Each of the cabinet's four legs is a square mild-steel tube, 50 x 50 x 5 mm with 7 mm outside corners. Please design the piece that closes its top and gives the aluminium top frame a seat and a thread.

- The seat lies 876 mm above the floor. The tube is cut to suit your part.
- The leg axes stand 1090 mm apart across the machine and 840 mm from front to back. On each axis the top frame has a 9 mm hole for an M8x16 screw, whose head bears 4 mm above your seat.
- A side cover's flange passes 1 mm outside the tube.
- The top frame, all covers and the hood weigh about 60 kg (estimate). Count on a quarter for each leg, 150 N.

The frame is welded, can then be drilled in one jig, and is zinc plated last. It stands indoors at 20 to 30 °C. We need 800 a year.

The top frame needs a firm thread where the leg offers only an open tube.

I close the tube with a 10 mm plate of S235, laser-cut and welded on. It is the same kind of steel as the tube, and it is plated together with the frame.

The outline repeats the tube: 50 x 50 mm with 7 mm corners. The plate then stands out nowhere toward the cover's flange, which is only 1 mm away. The weld's bead would, so the tube's end is bevelled 3 mm to take the seam, and the bead is ground flush.

One M8 thread runs right through the middle. The screw reaches 16 - 4 = 12 mm below the seat, so it fills the whole thread, 10 / 1.25 = 8 turns, and its last 2 mm end in the hollow leg.

The thread is drilled and tapped after welding. The top frame's holes leave the screws only (9 - 8) / 2 = 0.5 mm to each side, and welding could pull the four legs further than that off their 1090 x 840 mm pattern.

The model, in build123d:

```python
"""Leg cap. Its underside is at z = 0, 866 mm above the floor; the top frame's seat is at z = 10."""

from functools import cache
from build123d import *

UP = (0, 0, 1)
RIGHT = (1, 0, 0)
FRONT = (0, 1, 0)
CUT = Mode.SUBTRACT


def around(half, middle=0):
    return middle - half, middle + half


TUBE = 50
TUBE_R = 7
END_PLATE = 10


def rect(us, vs, radius=0):
    with BuildSketch(mode=Mode.PRIVATE) as sketch:
        with Locations((sum(us) / 2, sum(vs) / 2)):
            width, height = abs(us[1] - us[0]), abs(vs[1] - vs[0])
            RectangleRounded(width, height, radius) if radius else Rectangle(width, height)
    return sketch.sketch


def plate(width, height, radius=0, centre=(0, 0)):
    return rect(around(width / 2, centre[0]), around(height / 2, centre[1]), radius)


def discs(d, centres=((0, 0),), bore=0):
    with BuildSketch(mode=Mode.PRIVATE) as sketch:
        with Locations(*(c[:2] for c in centres)):
            Circle(d / 2)
            if bore:
                Circle(bore / 2, mode=CUT)
    return sketch.sketch


def pad(sketch, span, axis="z", mode=Mode.ADD):
    """Extrudes a sketch between two stations of an axis. The sketch lies in x y, in x z or in y z."""
    plane, way = {"x": (Plane.YZ, RIGHT), "y": (Plane.XZ, FRONT), "z": (Plane.XY, UP)}[axis]
    start = Pos(Vector(way) * min(span)) * plane.location * sketch
    add(extrude(start, max(span) - min(span), dir=way, mode=Mode.PRIVATE), mode=mode)


def pocket(sketch, span, axis="z"):
    pad(sketch, span, axis, CUT)


def leg_plate(thread):
    with BuildPart() as end:
        pad(plate(TUBE, TUBE, TUBE_R), (0, END_PLATE))
        pocket(discs(thread), (0, END_PLATE))
    return end.part


@cache
def make_leg_cap():
    return leg_plate(8)


result = make_leg_cap()
```
